- The wheels that turn a rubber track round at its rear carry its full pull. Each has two spun steel dishes on a hub. This part stiffens one dish.
- Datum: the wheel's axis and its middle plane.
- Hub: 59.8 mm diameter, out to 59 mm from the middle.
- Dish: its floor's outer face lies at 29 mm, its rim ends at 62. The rim is 154 mm inside.
- Load: up to 6.2 kN on the wheel, half on each dish, turning round it with every revolution.
- Sand and salt water reach the wheel. After welding it is coated and baked, so no air may be trapped then.
- Needed: 480 a year.

A single dish bends where its floor meets the hub, and the load turns, so every point is bent once a revolution. A second disc between hub and rim closes the dish to a box, and the two discs then resist tilting as a pair.

The disc is 2 mm S235, laser cut flat. Its bore of 60 slips over the hub, and its 153.6 mm outside leaves 0.2 mm all round in the rim: close enough to weld, loose enough to drop in.

A closed box would trap hot air in the oven. A 3 mm vent, 68 mm from the axis, lets it out, and is small enough to seal afterwards against salt water.

The model, in build123d:

```python
"""Wheel web.

z runs outward along the wheel's axis, from the web's inner face, which is welded in 43 mm from the wheel's middle plane.
"""

from build123d import *

WHEEL_R = 80
DISH_T = 3
WHEEL_WEB_T = 2
WHEEL_VENT = (0, 68, 3)
HUB_D = 60


def discs(plane, circles):
    """Circles (u, v, diameter), for the disc itself and for its holes."""
    with BuildSketch(plane) as sketch:
        for u, v, d in circles:
            with Locations((u, v)):
                Circle(d / 2)
    return sketch.sketch


with BuildPart() as web:
    extrude(discs(Plane.XY, [(0, 0, 2 * (WHEEL_R - DISH_T) - 0.4)]), WHEEL_WEB_T)
    extrude(discs(Plane.XY, [(0, 0, HUB_D), WHEEL_VENT]), WHEEL_WEB_T, mode=Mode.SUBTRACT)

result = web.part
```
